Please design the outer housing of a hanging lamp holder, 50,000 a year. Heights are from its lower rim, angles from the chain outlet.

- Shades with a 42 mm hole pass over the lowest 27 mm. Clamping rings run there on a 40 × 1.25 mm thread.
- A card sleeve, 37.5 mm outside, comes down with the switch insert, past the rim.
- The switch insert drops in from above, centred on 39.3 mm. It hangs at 56.5 on two ears at 45° and 225°, 8 wide, 3.6 high, reaching 41 mm diameter. Its 6 mm chain outlet sticks out at 45.5.
- The cap's two tabs, 8 wide, rest at 61, at 135° and 315°. An M42 × 0.75 ring, reaching down to 52.5, presses on their tops at 62.2.

It carries 112 N downward in all and 2 N m of lamp torque on the ears, and is earthed through the tabs. It should look like copper.

The housing must conduct, look like copper and have two diameters, so I draw it from C260 brass sheet and copper-plate it. The wall is 1.21 mm: the skirt thread is 0.55 deep and leaves 0.66 under it.

The skirt is 40 mm across and the body 42, with a rounded step between them. The chain outlet is already on the insert when it goes in, so its 6.4 mm slot is open to the top rim.

Four notches, 8.2 wide, take ears and tabs with 0.2 play. Their floors at 56.5 and 61 set the height of insert and cap, so they are milled in one set-up after drawing. Lamp torque puts about 50 N on each ear, over roughly 0.7 × 3.6 mm: 20 MPa, which brass takes easily.

The shell ends at 62, 0.2 below the tops of the tabs. The ring therefore clamps the tabs and never bottoms on the rim.

CAD program (CadQuery, mm):

```python
"""Shell."""

import math
import cadquery as cq

RUN = 0.2
WALL = 1.21
SKIRT_D, SKIRT_H, SKIRT_PITCH, SKIRT_TURNS = 40, 27, 1.25, 21  # passes the 42 mm hole of an E27 shade
THREAD_DEPTH, THREAD_PLAY, FLANK = 0.55, 0.1, math.tan(math.radians(30))
THREAD_TIP = round(SKIRT_PITCH / 2 - (THREAD_DEPTH - THREAD_PLAY) * FLANK, 2)
SHELL_D, CHAIN_Z, GUIDE_SLOT = 42, 45.5, 6.4
SHELL_H = 62
CAP_Z = 61
TAB_ANGLE = 135
KEY_W = 8
SHELL_LINE = [(SHELL_D / 2, SHELL_H), (SHELL_D / 2, SKIRT_H + 1, 2.5), (SKIRT_D / 2, SKIRT_H - 0.2, 1), (SKIRT_D / 2, 0)]
EAR_Z = 56.5
EAR_ANGLE = 45


def on_arc(centre, radius, angle):
    """Point of an arc, at an angle in radians."""
    return centre[0] + radius * math.cos(angle), centre[1] + radius * math.sin(angle)


def band(line, t):
    """Section of sheet t thick, on the right of a line."""
    (top_x, top_z), (x1, z1, r1), (x2, z2, r2), (end_x, end_z) = line
    lean = math.atan2(x1 - x2, z1 - z2)
    c1 = (x1 - r1, z1 + r1 * math.tan(lean / 2))
    c2 = (x2 + r2, z2 - r2 * math.tan(lean / 2))
    return (
        cq.Workplane("XZ")
        .moveTo(top_x, top_z)
        .lineTo(*on_arc(c1, r1, 0))
        .threePointArc(on_arc(c1, r1, -lean / 2), on_arc(c1, r1, -lean))
        .lineTo(*on_arc(c2, r2, math.pi - lean))
        .threePointArc(on_arc(c2, r2, math.pi - lean / 2), on_arc(c2, r2, math.pi))
        .lineTo(end_x, end_z)
        .lineTo(end_x - t, end_z)
        .lineTo(*on_arc(c2, r2 + t, math.pi))
        .threePointArc(on_arc(c2, r2 + t, math.pi - lean / 2), on_arc(c2, r2 + t, math.pi - lean))
        .lineTo(*on_arc(c1, r1 - t, -lean))
        .threePointArc(on_arc(c1, r1 - t, -lean / 2), on_arc(c1, r1 - t, 0))
        .lineTo(top_x - t, top_z)
        .close()
    )


def thread_turn(root, way):
    """One turn of the skirt's 60 degree groove; it opens outward (1) or inward (-1) from the radius root."""
    deep = THREAD_DEPTH + 0.1
    tip, mouth = THREAD_TIP / 2, THREAD_TIP / 2 + deep * FLANK
    return (
        cq.Workplane("XZ")
        .polyline([(root, -tip), (root + way * deep, -mouth), (root + way * deep, mouth), (root, tip)])
        .close()
        .sweep(cq.Wire.makeHelix(SKIRT_PITCH, SKIRT_PITCH, root), isFrenet=True)
    )


shell = band(SHELL_LINE, WALL).revolve(360, (0, 0, 0), (0, 1, 0))

guide = (
    cq.Workplane("YZ", origin=(0, 0, SHELL_H))
    .slot2D(2 * (SHELL_H - CHAIN_Z) + GUIDE_SLOT, GUIDE_SLOT, 90)
    .extrude(SHELL_D)
)
shell = shell.cut(guide)

for z, angle in [(EAR_Z, EAR_ANGLE), (CAP_Z, TAB_ANGLE)]:  # notches
    notch = (
        cq.Workplane("XY")
        .box(2 * SHELL_D, KEY_W + RUN, SHELL_H, centered=(True, True, False))
        .rotate((0, 0, 0), (0, 0, 1), angle)
        .translate((0, 0, z))
    )
    shell = shell.cut(notch)

turn = thread_turn(SKIRT_D / 2 - THREAD_DEPTH, 1).val()
turns = [turn.moved(cq.Location((0, 0, k * SKIRT_PITCH))) for k in range(-1, SKIRT_TURNS)]
result = shell.cut(cq.Workplane("XY").newObject(turns), clean=False)
```
